Two long M8 tie rods hold an underwater vehicle's hull together. They go in last, blind, from the bow, past racks full of wiring. We need a guide for each rod that leads it to its thread and keeps the rod's own thread off the leads.

Measure from the rear face of the front web. The rod enters there through a 9 mm hole. The rear web's face is at 1,639 mm, where the M8 thread starts in a funnel 11 mm wide. Between them stand four rack discs with 11.4 mm holes in line, their front faces at 423, 859, 1,013 and 1,449 mm. The guide is pushed in from the front. It carries only itself and the rod. Inside the hull it is dry. Forty a year.

A plain length of drawn 6063-T6 tube, sawn to 1,638 mm, does all of this. It is 1 mm shorter than the gap between the webs, so it never keeps the hull from closing.

Outside it is 11 mm, which slides through the 11.4 mm holes. A 1 mm wall leaves a 9 mm bore, the same as the entry hole. The rod can then sit 0.5 mm off centre in the tube and the tube 0.2 mm off in a disc. The funnel's mouth catches 1.5 mm a side, so there is some left for tilt.

The front end stands about 422 mm clear of the first disc. Under its own weight it sinks there by about 0.2 mm, so it needs no prop while the front web is brought up. Each tube weighs 139 g.

The part in OpenSCAD (millimetres):

```openscad
// Rod tube. Lies in the racks' four discs, from web to web; it also keeps the rod's thread off the leads.

$fn = 96;

NOSE_SEAM = 205;
LEAD = 0.5;
ROD_TUBE_D = 11;
ROD_TUBE_WALL = 1;
NOSE_THREAD_END = 42;
FRONT_WEB = 10;
WEB_FRONT = NOSE_SEAM - NOSE_THREAD_END;
WEB_BACK = WEB_FRONT + FRONT_WEB;
MOTOR_WEB_AT = 1812;
ROD_TUBE_LENGTH = MOTOR_WEB_AT - WEB_BACK - 2 * LEAD;

module tube() {
    linear_extrude(ROD_TUBE_LENGTH)
        difference() {
            circle(d = ROD_TUBE_D);
            circle(d = ROD_TUBE_D - 2 * ROD_TUBE_WALL);
        }
}

tube();
```
